Close the top of a 980 mm survey boat; we build 150 a year. Measure x aft from the bow and z up from the lowest point.

The deck bonds to a level rim at z = 169, half-breadth 251, on 3 mm pins at x = 13 and 972 on the centre line and at (560, ±247). A 292 x 214 mm electronics tray must pass a hatchway between x = 428 and 748, cut in a floor at z = 225. An 8 mm coaming is welded to that floor round the opening, and carries the hatch's gasket at z = 233.

It carries, as (x, y, z):
- satellite antennas at (99, 0, 196.5), leaning 16 degrees forward, and (846, 0, 273.5), leaning 4 aft; their M12 nuts must pass through
- forward radar at (245, 0, 257)
- side cameras at (705, ±213, 220)
- level lamps at (852, ±141, 259)
- aerials at (940, ±174, 198)
- power button and outlet at z = 236, facing aft
- M6 deck studs at (368, ±199, 195)
- M6 rivet nuts for the hatch's knobs, 9 mm in body, at (472, ±128, 225) and (738, ±106, 225)
- M12 fittings of the hatch well's drain at (767, 0, 225) and, facing aft, at (960, 0, 184)

Laden, its sides are awash. It must seal to IP67.

The deck has to be watertight, light and full of seats at odd angles. ASA sheet drawn into a hollow tool does this in one skin, 2.5 mm thick, with the outer face taking the tool's detail. A faceted hump stiffens the thin sheet and gives height for the hatch well.

Each device gets its own flat: tilted discs for the antennas, a wedge with a niche for the radar, pods for the side cameras, pads for the lamps. The stern steps down to z = 198 for the aerials, and the steep wall above it puts the centres of button and outlet 38 mm above that step. Upright faces have draft and the inside corners are rounded, so that the sheet releases and does not thin to nothing.

The hatchway is cut to 320 x 216 mm, which leaves the tray 1 mm a side. M12 studs get 12.3 mm holes, and the antennas 25 mm holes that pass their nuts. The flange has 3.4 mm holes over the pins.

CAD program (CadQuery, mm):

```python
"""Deck."""

import math
import cadquery as cq

SIDES = (-1, 1)  # port, starboard
CLEAR = {2: 2.4, 2.2: 2.6, 3: 3.4, 4: 4.5, 5: 5.5, 6: 6.6, 12: 12.3}
BEAM = 520
STEM = 22
ENTRY_END = 380
TRANSOM = 963
HALF_BEAM, BOW_R, QUARTER_R = 238, 170, 9
DECK_WALL = 2.5
SHEER = 162.5
DECK_RIM = SHEER + 6.5
RIM_TOP = DECK_RIM + DECK_WALL
FLANGE = 13
DRAFT = 3
DOWEL_D = 3
DOWEL_IN = 4
DOWEL_X = 560
DECK_EASE = (0, 9, 7, 20)
DECK_ROWS = [
    (0, 158, 20, 157, 45, 152, 70, 146, 100, 136), (24, 170, 26, 169, 55, 165, 85, 158, 115, 148),
    (55, 182, 35, 181, 62, 177, 92, 171, 123, 156), (96, 194, 48, 192, 85, 186, 122, 178, 163, 158),
    (145, 208, 63, 206, 105, 196, 148, 186, 193, 158), (195, 222, 77, 221, 122, 207, 167, 192, 217, 158),
    (245, 235, 87, 235, 132, 217, 178, 198, 233, 158), (300, 249, 93, 250, 136, 229, 182, 206, 244, 158),
    (360, 260, 96, 262, 138, 241, 182, 216, 248, 158), (420, 263, 98, 266, 140, 248, 180, 226, 248, 158),
    (465, 273, 90, 278, 142, 251, 177, 232, 248, 158), (510, 286, 90, 292, 145, 253, 175, 236, 248, 158),
    (555, 295, 93, 301, 143, 255, 172, 240, 248, 158), (600, 298, 95, 303, 140, 257, 168, 245, 248, 158),
    (650, 295, 97, 298, 134, 259, 166, 249, 248, 158), (700, 287, 98, 288, 127, 260, 165, 252, 248, 158),
    (750, 280, 99, 281, 121, 259, 166, 254, 248, 158), (800, 275, 99, 276, 118, 257, 168, 254, 248, 158),
    (860, 270, 99, 272, 117, 255, 168, 251, 248, 158), (985, 260, 99, 262, 117, 248, 168, 244, 248, 158)]
COVE = 5
TIGHT_COVE = 3
RIDGE = 4.5
EDGE_BREAK = 0.4
STERN_KNEE, STEP_X, STEP_Z, STEP_AFT, STEP_RAKE = (908, 264), 923, 198, 958, 8
PLINTH_FOOT, PLINTH_BROW, PLINTH_TAIL = (209, 84, 222), (249, 44, 287), (350, 61, 260)  # corners on the starboard side
PLINTH_R, NICHE_LIP, NICHE_COVE, NICHE_FLARE = 7, 5, 4, 30
RADAR_SEAT, RADAR_SIZE, RADAR_SILL = (245, 0, 257), (78, 55, 16), 227
BOSS_X, BOSS_Y, BOSS_Z, BOSS_R, BOSS_COVE = (547, 843), 204, 221, 18, 3.5
POD_X, POD_Y, POD_Z, POD_TOP, POD_W, POD_R = 705, 213, 220, 243, 60, 15
STUD_X, STUD_Y, STUD_Z, SCOOP = 368, 199, 195, [(-75, 35), (0, -19), (110, 30), (0, 70)]
LAMP_X = 852
LAMP_Y = 141
LAMP_Z = 259
LAMP_L = 82
LAMP_W = 34
LAMP_SCREWS = 72
GNSS_SEATS = [((99, 0, 196.5), -16), ((846, 0, 273.5), 4)]
GNSS_SKIRTS = (7, 3.5)
GNSS_FLANGE_D = 88
GNSS_SCREWS = 74
GNSS_HOLE = 25
AERIAL_X = 940
AERIAL_Y = 174
BUTTON_Y, OUTLET_Y, BUTTON_Z = -60, 60, 236  # power button and payload outlet stand high on the wall over the stern step
HATCH_SEAM = [(394, 0, 400), (416, 108, 40), (448, 164, 30), (600, 144, 900), (770, 121, 14), (782, 0, 500)]  # x, y, radius
SEAM_GAP = 1.2
WELL_Z = 225
SCUPPER_X = 767
SCUPPER_OUT_Z = 184
OPENING = [(428, 108, 28), (748, 108, 48)]
FORE_KNOB = (472, 128, 250)
AFT_KNOB = (738, 106, 271)
KNOBS = [(x, side * y, z) for x, y, z in (FORE_KNOB, AFT_KNOB) for side in SIDES]
NUT_BODY = {4: (6, 15), 6: (9, 20)}


def faired(rows, count):
    """Rows at even steps, on curves that pass through the given ones and never overshoot them."""
    rates = [[(v - u) / (b[0] - a[0]) for u, v in zip(a, b)] for a, b in zip(rows, rows[1:])]
    slopes = [rates[0], *([2 * p * q / (p + q) if p * q > 0 else 0 for p, q in zip(a, b)] for a, b in zip(rates, rates[1:])), rates[-1]]
    out = []
    for i in range(count):
        x = rows[0][0] + (rows[-1][0] - rows[0][0]) * i / (count - 1)
        k = max(k for k in range(len(rows) - 1) if rows[k][0] <= x)
        h = rows[k + 1][0] - rows[k][0]
        t = (x - rows[k][0]) / h
        out.append([(1 + 2 * t) * (1 - t) ** 2 * a + t * (1 - t) ** 2 * h * p + t * t * (3 - 2 * t) * b + t * t * (t - 1) * h * q
                    for a, b, p, q in zip(rows[k], rows[k + 1], slopes[k], slopes[k + 1])])
    return out


def frame(x, half, eases):
    """The control polygon of the frame at x, port to starboard; a corner with an ease is rounded over that length only."""
    corners = [cq.Vector(x, -y, z) for y, z in half[:0:-1]] + [cq.Vector(x, y, z) for y, z in half]
    points = [corners[0]]
    for before, corner, after, ease in zip(corners, corners[1:], corners[2:], eases[:0:-1] + eases):
        a, b = (corner + (p - corner) * (0.38 * math.tanh(ease / (0.38 * (p - corner).Length))) for p in (before, after))
        points += [a, corner, b] if ease else [corner]
    return points + [corners[-1]]


def on_spline(poles, knots, u):
    """The point and the slope at u of the cubic B-spline with these poles and evenly stepped knots."""
    k = max(k for k in range(3, len(poles)) if knots[k] <= u)
    row = poles[k - 3:k + 1]
    for r in (3, 2, 1):
        slope = (row[-1] - row[-2]) * 3
        row = [a + (b - a) * ((u - knots[i]) / (knots[i + r] - knots[i])) for i, a, b in zip(range(k - r + 1, k + 1), row, row[1:])]
    return row[0], slope


def lofted(frames, rise, shut_z, strakes):
    """The solid between the level shut_z and the skin through the frames, moved by rise along its upward normal."""
    wires = []
    for i, points in enumerate(frames):
        moved = []
        for j, p in enumerate(points):
            legs = [(b - a).normalized() for a, b in zip(points[max(j - 1, 0):j + 2], points[max(j - 1, 0) + 1:j + 2])]
            along = (legs[0] + legs[-1]).normalized()
            normal = cq.Vector(0, -along.z, along.y)
            run = frames[min(i + 1, len(frames) - 1)][j] - frames[max(i - 1, 0)][j]
            moved.append(p + normal * (rise * math.hypot(1, run.dot(normal) / run.x) / along.dot(legs[0])))
        a, b = moved[0], moved[-1]
        corners = [b, cq.Vector(b.x, b.y, shut_z), cq.Vector(a.x, a.y, shut_z), a]
        knots = [0] * 3 + list(range(len(moved) - 2)) + [len(moved) - 3] * 3
        spans = knots[-1] // strakes
        edges = []
        for k in range(0, knots[-1], spans):
            steps = [float(u) for u in range(k, k + spans + 1)]
            spots, slopes = zip(*(on_spline(moved, knots, u) for u in steps))
            edges.append(cq.Edge.makeSpline(list(spots), tangents=[slopes[0], slopes[-1]], parameters=steps, scale=False))
        edges += [cq.Edge.makeLine(p, q) for p, q in zip(corners, corners[1:])]
        wires.append(cq.Wire.assembleEdges(edges))
    return cq.Workplane(obj=cq.Solid.makeLoft(wires))


def lean(height, angle=DRAFT):
    return height * math.tan(math.radians(angle))


def polar(radius, angle):
    return radius * math.cos(math.radians(angle)), radius * math.sin(math.radians(angle))


def plan(z, grow):
    """A plate on the boat's outline at the sheer, grown all round and laid at height z: two arcs a side, straight flanks, round quarters."""
    aft = TRANSOM + grow
    run, spread = ENTRY_END - STEM - BOW_R, HALF_BEAM - BOW_R
    flank_r = BOW_R + (run ** 2 + spread ** 2) / (2 * spread)
    turn = math.acos(run / (flank_r - BOW_R))
    x, y, half = STEM + BOW_R - (BOW_R + grow) * math.cos(turn), (BOW_R + grow) * math.sin(turn), HALF_BEAM + grow
    return (
        cq.Workplane(origin=(0, 0, z))
        .moveTo(x, -y)
        .threePointArc((STEM - grow, 0), (x, y))
        .tangentArcPoint((ENTRY_END, half), relative=False)
        .lineTo(aft, half)
        .lineTo(aft, -half)
        .lineTo(ENTRY_END, -half)
        .tangentArcPoint((x, -y), relative=False)
        .close()
        .extrude(DECK_WALL)
        .edges("|Z").edges(">X")
        .fillet(QUARTER_R + grow)
    )


def rounded(corners, grow=0, kind="arc"):
    """A closed wire round the corners (x, y, radius), grown all round."""
    wire = cq.Wire.makePolygon([cq.Vector(x, y, 0) for x, y, r in corners], close=True)
    for x, y, r in corners:
        if r:
            corner = min(wire.Vertices(), key=lambda v: math.dist(v.toTuple(), (x, y, 0)))
            wire = wire.fillet2D(r, [corner])
    return wire.offset2D(grow, kind)[0] if grow else wire


def rounded_plan(half, grow=0):
    """A wire symmetric about the centre plane, from the corners (x, y, radius) of its starboard half."""
    return rounded(half[::-1] + [(x, -y, r) for x, y, r in half if y], grow)


def ruled(*sections):
    """The solid with straight sides between wires, each given with its height."""
    return cq.Workplane(obj=cq.Solid.makeLoft([wire.moved(cq.Location((0, 0, z))) for wire, z in sections], True))


def frustum(seat, radius, height, angle, edge):
    """A cone that has its radius on the seat and widens by angle over the height below it, its edge there rounded."""
    cone = cq.Solid.makeCone(radius + lean(height, angle), radius, height, cq.Vector(0, 0, -height))
    return cq.Workplane(obj=cone).edges(">Z").fillet(edge).val().moved(seat)


def seams(whole, *parts):
    """The edges of the whole that lie on no edge of the parts it was made from."""
    old = cq.Compound.makeCompound([e for part in parts for e in part.edges().vals()])
    edges = whole.edges().vals()
    gaps = old.distances(*[cq.Vertex.makeVertex(*e.positionAt(0.5).toTuple()) for e in edges])
    return whole.newObject([e for e, gap in zip(edges, gaps) if gap > 0.01])


def joined(body, parts, radius):
    """The body with the parts added and the seams filleted."""
    return seams(body.union(parts), body, parts).fillet(radius)


def sunk(body, parts, radius):
    """The body with the parts taken away and the seams filleted."""
    return seams(body.cut(parts), body, parts).fillet(radius)


def stern_seat(y):
    """On the steep wall over the stern step."""
    knee_x, knee_z = STERN_KNEE
    slope = (STEP_X - knee_x) / (knee_z - STEP_Z)
    return cq.Location((STEP_X - slope * (BUTTON_Z - STEP_Z), y, BUTTON_Z), (0, 1, 0), 90 - math.degrees(math.atan(slope)))


def pod_seat(side):
    return cq.Location((POD_X, side * POD_Y, POD_Z), (1, 0, 0), -side * (90 - DRAFT))


RADAR_PLACE = cq.Location(RADAR_SEAT, (0, 1, 0), DRAFT - 90)
GNSS_PLACES = [cq.Location(at, (0, 1, 0), tilt) for at, tilt in GNSS_SEATS]
GNSS_PATTERN = [polar(GNSS_SCREWS / 2, a) for a in (0, 90, 180, 270)]
LAMP_PLACES = [cq.Location((LAMP_X, side * LAMP_Y, LAMP_Z)) for side in SIDES]
STEP_SPOTS = [(AERIAL_X, side * AERIAL_Y, STEP_Z) for side in SIDES]
STERN_SEATS = [stern_seat(BUTTON_Y), stern_seat(OUTLET_Y)]
SCUPPER_SEATS = [cq.Location((SCUPPER_X, 0, WELL_Z)),
                 cq.Location((STEP_AFT + lean(STEP_Z - SCUPPER_OUT_Z, STEP_RAKE), 0, SCUPPER_OUT_Z), (0, 1, 0), 90 - STEP_RAKE)]
DOWEL_SPOTS = [(STEM - FLANGE + DOWEL_IN, 0), (TRANSOM + FLANGE - DOWEL_IN, 0), *((DOWEL_X, side * (HALF_BEAM + FLANGE - DOWEL_IN)) for side in SIDES)]
DECK_HOLES = ([(seat, CLEAR[12]) for seat in (RADAR_PLACE, *map(pod_seat, SIDES), *map(cq.Location, STEP_SPOTS), *STERN_SEATS, *SCUPPER_SEATS)]
              + [(cq.Location((x, y, RIM_TOP)), CLEAR[DOWEL_D]) for x, y in DOWEL_SPOTS]
              + [(seat, GNSS_HOLE) for seat in GNSS_PLACES] + [(seat * cq.Location((x, y, 0)), CLEAR[3]) for seat in GNSS_PLACES for x, y in GNSS_PATTERN]
              + [(seat * cq.Location((a * LAMP_SCREWS / 2, 0, 0)), CLEAR[3]) for seat in LAMP_PLACES for a in SIDES] + [(seat, CLEAR[12]) for seat in LAMP_PLACES]  # a lamp's moulded plug passes
              + [(cq.Location((STUD_X, side * STUD_Y, STUD_Z)), CLEAR[6]) for side in SIDES] + [(cq.Location((x, y, WELL_Z)), NUT_BODY[6][0]) for x, y, z in KNOBS])


def drills(holes, wall):
    return cq.Workplane().newObject([cq.Solid.makeCylinder(d / 2, wall + 2, cq.Vector(0, 0, -wall - 1)).moved(seat) for seat, d in holes])


def deck_skin(wall):
    """The hump that deck and hatch cover share, sunk by wall."""
    frames = [frame(r[0], [(0, r[1]), *zip(r[2::2], r[3::2])], DECK_EASE) for r in faired(DECK_ROWS, 26)]
    return lofted(frames, -wall, 100, 6)


def stern_block(wall):
    """All that lies ahead of the deck's stepped stern."""
    foot = (STEP_AFT + lean(STEP_Z - 120, STEP_RAKE), 120)
    side = rounded([(-50, 120, 0), (*foot, 0), (STEP_AFT, STEP_Z, RIDGE + 2), (STEP_X, STEP_Z, TIGHT_COVE),
                    (*STERN_KNEE, 36), (780, 330, 10), (-50, 330, 0)], -wall, "intersection")
    return (
        cq.Workplane().add(side).toPending()
        .extrude(2 * BEAM)
        .rotate((0, 0, 0), (1, 0, 0), 90)
        .translate((0, BEAM, 0))
    )


def plinth(wall):
    """The wedge that carries the radar."""
    foot, brow, tail = (cq.Vector(*p) for p in (PLINTH_FOOT, PLINTH_BROW, PLINTH_TAIL))
    across, cheek = cq.Vector(0, 1, 0), (brow - foot).cross(tail - foot)
    faces = [(foot, across.cross(foot - brow)), (brow, (tail - brow).cross(across))]
    faces += [(cq.Vector(foot.x, side * foot.y, foot.z), cq.Vector(cheek.x, side * cheek.y, cheek.z)) for side in SIDES]
    wedge = cq.Workplane(origin=(290, 0, 250)).box(220, 260, 100)
    for at, normal in faces:
        wedge = wedge.cut(cq.Workplane(cq.Plane(at, normal=normal)).workplane(offset=-wall).rect(1000, 1000).extrude(500))
    return wedge.edges().filter(lambda e: e.Center().z > 201 and e.Center().x < 399).fillet(PLINTH_R - wall)


def radar_niche(wall):
    """Its sides flare, to leave the radar's fan free."""
    back, half = RADAR_SEAT[0] + wall - lean(RADAR_SEAT[2] - RADAR_SILL + wall), RADAR_SIZE[0] / 2 + 2 + lean(wall, 45 - NICHE_FLARE / 2)
    corners = [(back, -half, 0), (back, half, 0), *((back - 80, side * (half + lean(80, NICHE_FLARE)), 0) for side in SIDES[::-1])]
    niche = ruled((rounded(corners), RADAR_SILL - wall), (rounded(corners, lean(80), "intersection"), RADAR_SILL - wall + 80))
    return niche.edges().filter(lambda e: e.Center().z < 290 and e.Center().x > 190).fillet(NICHE_COVE + wall)


def side_boss(wall):
    """A half-round boss on the starboard shoulder, at x = 0."""
    width, depth = 2 * (BOSS_R - wall + lean(wall, 5)), BOSS_Z - wall - RIM_TOP - 2
    foot = width + 2 * lean(depth, 5)
    return (
        cq.Workplane(origin=(0, BOSS_Y - 15, BOSS_Z - wall))
        .slot2D(30 + width, width, 90)
        .workplane(offset=-depth)
        .slot2D(30 + foot, foot, 90)
        .loft(ruled=True)
        .edges(">Z")
        .fillet(5 - wall)
    )


def side_pod(wall):
    """The pod of the starboard side camera."""
    width, depth = POD_W - 2 * wall + 2 * lean(wall), POD_TOP - wall - RIM_TOP - 8
    return (
        cq.Workplane(origin=(POD_X, POD_Y - wall - lean(POD_TOP - wall - POD_Z) - 35, POD_TOP - wall))
        .rect(width, 70)
        .workplane(offset=-depth)
        .rect(width + 2 * lean(depth), 70 + 2 * lean(depth))
        .loft(ruled=True)
        .edges(">Z and |Y")
        .fillet(POD_R - wall)
        .faces(">Y").edges("not <Z")
        .fillet(5 - wall)
    )


def stud_scoop(wall):
    """The flat-floored scoop in which the starboard deck stud stands."""
    corners = [(STUD_X + dx, STUD_Y + dy, 12) for dx, dy in SCOOP]
    scoop = ruled(*((rounded(corners, 0.5 + wall * 0.85 + lean(rise, 9)), STUD_Z - wall + rise) for rise in (0, 40)))
    return scoop.edges("<Z").fillet(COVE + wall)


def lamp_pad(wall):
    sections = []
    for drop in (0, 15):
        grow = 2.5 - lean(wall, 27.5) + lean(drop, 35)
        x, y, r = LAMP_L / 2 + grow, LAMP_W / 2 + grow, 6 + grow + drop / 10
        sections.append((rounded([(-x, -y, r), (x, -y, r), (x, y, r), (-x, y, r)]), -wall - drop))
    return ruled(*sections).edges(">Z").fillet(RIDGE - wall)


def hatch_well(wall):
    well = ruled(*((rounded_plan(HATCH_SEAM, wall + SEAM_GAP + lean(rise, 1.5)), WELL_Z - wall + rise) for rise in (0, 80)))
    return well.edges("<Z").fillet(COVE + wall)


def deck_body(wall):
    """The deck's outside with its flange; with wall, its inside."""
    cove, ridge = COVE + wall, RIDGE - wall
    skin, block = deck_skin(wall), stern_block(wall)
    body = seams(skin.intersect(block), skin, block).filter(lambda e: e.positionAt(0.5).z > SHEER - 30).fillet(ridge)
    skirts = [frustum(seat * cq.Location((0, 0, -wall)), GNSS_FLANGE_D / 2 + 2 - lean(wall, 15), skirt, 60, RIDGE + ridge)
              for seat, skirt in zip(GNSS_PLACES, GNSS_SKIRTS)]
    body = joined(body, cq.Workplane().newObject(skirts), cove + 1)
    body = joined(body, plinth(wall).add(lamp_pad(wall).translate((LAMP_X, LAMP_Y, LAMP_Z))), TIGHT_COVE + wall)
    shoulder = side_pod(wall)
    for x in BOSS_X:
        shoulder = shoulder.add(side_boss(wall).translate((x, 0, 0)))
    body = joined(body, shoulder, BOSS_COVE + wall)
    body = sunk(body, hatch_well(wall).add(stud_scoop(wall)), ridge)
    body = sunk(body, radar_niche(wall), NICHE_LIP - wall)
    body = body.intersect(cq.Workplane(origin=(0, 0, RIM_TOP - wall - 1)).box(3000, 3000, 1000, centered=(True, True, False)))
    body = joined(body, plan(DECK_RIM - wall, FLANGE + wall), cove)
    starboard = body.intersect(cq.Workplane().box(3000, 3000, 3000, centered=(True, False, True)))
    return starboard.mirror("XZ", union=True)


deck = deck_body(0).cut(deck_body(DECK_WALL))
opening = rounded_plan(OPENING).moved(cq.Location((0, 0, WELL_Z - DECK_WALL - 1)))
deck = deck.cut(cq.Workplane().add(opening).toPending().extrude(DECK_WALL + 2))

(fore, half, _), (aft, _, _) = OPENING
under = WELL_Z - DECK_WALL
lip = cq.selectors.BoxSelector((fore - 1, -half - 1, under - 0.1), (aft + 1, half + 1, under + 0.1))
flange = deck.faces("<Z").val()
deck = deck.newObject([*flange.outerWire().Edges(), *deck.edges(lip).vals()]).chamfer(EDGE_BREAK)
deck = deck.cut(drills(DECK_HOLES, DECK_WALL))

result = deck
```
